A sensor reads the steering angle of a cart's drive. This small wheel sits on the sensor's shaft and is turned by a larger gear on the swivel. Heights are from the larger gear's underside.

1. The larger gear: plastic, module 1, 20°, 48 teeth thinned by 0.1 mm, from 0 to 8 mm high, 42 mm away between axes.
2. A steel disc of 24 mm radius turns with it, just below height 0.
3. The sensor's shaft hangs down, 6 mm across, ending at 0. A flat leaves 5.5 mm and runs up to 15 mm.
4. The sensor's bush ends at 17 mm.
5. The swivel turns ±90°; the sensor reads one full turn. Play may cost 1° of swivel.
6. The torque is next to nothing. It must come off with a small key.
7. 40 a year.

An axis distance of 42 mm at module 1 leaves 84 - 48 = 36 teeth. The shaft then turns ±120° for ±90° of swivel, within the sensor's one turn. The teeth are thinned by 0.1 mm like the mate's; 0.2 mm at its 24 mm radius is about 0.5° of play.

The tips reach 19 mm, to within 23 mm of the swivel axis, so they pass over the edge of the 24 mm disc. The toothed band therefore starts 1.5 mm up. It is 6 mm wide and stays within the mate's 8 mm.

An 18 mm hub runs through to 14 mm and ends 3 mm below the sensor's bush. Above the teeth, an M3 set screw presses on the shaft's flat. The bore is 6.05 mm.

Brass turns and hobs cleanly, runs dry against plastic and holds a small thread that is undone now and then.

CAD program (build123d, mm):

```python
"""Pot gear."""

import math
from build123d import *

MODULE = 1
POT_TEETH = 36
GEAR_W = 8
BACKLASH = 0.1
POT_TEETH_Z = (1.5, 7.5)  # the small gear stands on a boss, and its teeth run clear of the steel disc
POT_HUB = 18
POT_HUB_L = 6
LOW = (Align.CENTER, Align.CENTER, Align.MIN)


def at(origin, z=(0, 0, 1), x=None):
    """A place with its z axis along z."""
    return Plane(origin, x or ((0, 1, 0) if abs(z[0]) > 0.9 else (1, 0, 0)), z).location


UP = (0, 0, 1)


def gear_outline(teeth):
    """Involute teeth of 20 degrees, one of them on +x."""
    pitch, angle = MODULE * teeth / 2, math.radians(20)
    base, root, tip = pitch * math.cos(angle), pitch - 1.25 * MODULE, pitch + MODULE

    def flank(r, k, side):
        roll = math.acos(min(base / r, 1))
        half = (math.pi * MODULE / 2 - BACKLASH) / (2 * pitch) + math.tan(angle) - angle - math.tan(roll) + roll
        turn = 2 * math.pi * k / teeth + side * half
        return r * math.cos(turn), r * math.sin(turn)

    with BuildSketch() as outline:
        with BuildLine():
            for k in range(teeth):
                ThreePointArc(*[flank(r, k, -1) for r in (root, pitch, tip)])
                Line(flank(tip, k, -1), flank(tip, k, 1))
                ThreePointArc(*[flank(r, k, 1) for r in (tip, pitch, root)])
                Line(flank(root, k, 1), flank(root, k + 1, -1))
        make_face()
    return outline.sketch


POT_BORE = 6.05

with BuildPart() as gear:
    with BuildSketch(Plane.XY.offset(POT_TEETH_Z[0])):
        add(gear_outline(POT_TEETH))
    extrude(amount=POT_TEETH_Z[1] - POT_TEETH_Z[0], dir=UP)
    Cylinder(POT_HUB / 2, GEAR_W + POT_HUB_L, align=LOW)
    Hole(POT_BORE / 2)
    with Locations(at((POT_HUB / 2, 0, GEAR_W + POT_HUB_L / 2), (1, 0, 0))):
        Hole(3 / 2, POT_HUB / 2)  # M3

result = gear.part
```
